A flat seal is needed between the aluminium cap of a motor and the plastic hood where its signal lead enters. Both faces are flat. The datum is the hood's centre, with y toward the end where the lead leaves.

- The hood is 28 × 27 mm (x by y). It presses with a land 1 mm wide, whose inner edge lies 5.7 mm either side of centre at the front.
- Four brass sleeves, 3.6 mm across, pass through at (±9.7, −5.5) and (±9.7, 9). They hold the land 0.8 mm above the metal.
- Wires come up through a bush at (0, −3.6), whose flange is 11 mm across and must not be covered.
- The lead's rubber grommet stands on the seal between y = 8.5 and 11.5.
- IP65, with some oil mist.
- 50,000 a year.

Flat faces and a fixed gap make this a sheet gasket, cut with a steel-rule die. NBR stands oil. A 1 mm sheet in the 0.8 mm gap is squeezed by a fifth.

The single window is 11.2 mm wide and long, with corners of R5, round the bush. It clears the flange by 0.1 mm. Its sides lie 5.6 mm from centre, just inside the land's inner edge at 5.7 mm, so as drawn the land has rubber under its full width. A steel-rule die holds the window's width to about ±0.25 mm. A tight window stretches by 0.05 mm to pass round the flange. A wide one, pushed over against the flange, bares 0.25 mm of the land on one side; the other 0.75 mm is still squeezed by a fifth.

Toward the lead the sheet stays closed. The grommet needs an unbroken floor there, or water would creep in below it.

The four holes are 3.6 mm, the size of the sleeves, so these locate the gasket while the hood goes on. The outline is 28.6 × 27 mm with R2 corners.

CAD program (OpenSCAD, mm):

```openscad
// Encoder gasket.

$fn = 96;

GASKET_T = 1;
LIMITER_D = 3.6;
SIGNAL_L = 27;
SIGNAL_SCREWS = [for (y = [-5.5, 9], x = [-9.7, 9.7]) [x, y]];
SIGNAL_GASKET = [28.6, SIGNAL_L];
SIGNAL_GASKET_R = 2;
SIGNAL_WINDOW = [[5.6, -9.2], [5.6, 2]];  // right half
SIGNAL_WINDOW_R = 5;
eps = 0.01;

function both_sides(right) = concat(
    right,
    [for (i = [len(right) - 1 : -1 : 0]) [-right[i][0], right[i][1]]]
);

module rounded(radius) {
    offset(r = radius) offset(delta = -radius) children();
}

difference() {
    linear_extrude(GASKET_T)
        difference() {
            rounded(SIGNAL_GASKET_R) square(SIGNAL_GASKET, center = true);
            rounded(SIGNAL_WINDOW_R) polygon(both_sides(SIGNAL_WINDOW));
        }
    for (p = SIGNAL_SCREWS)
        translate([p[0], p[1], -eps])
            cylinder(d = LIMITER_D, h = GASKET_T + 2 * eps);
}
```
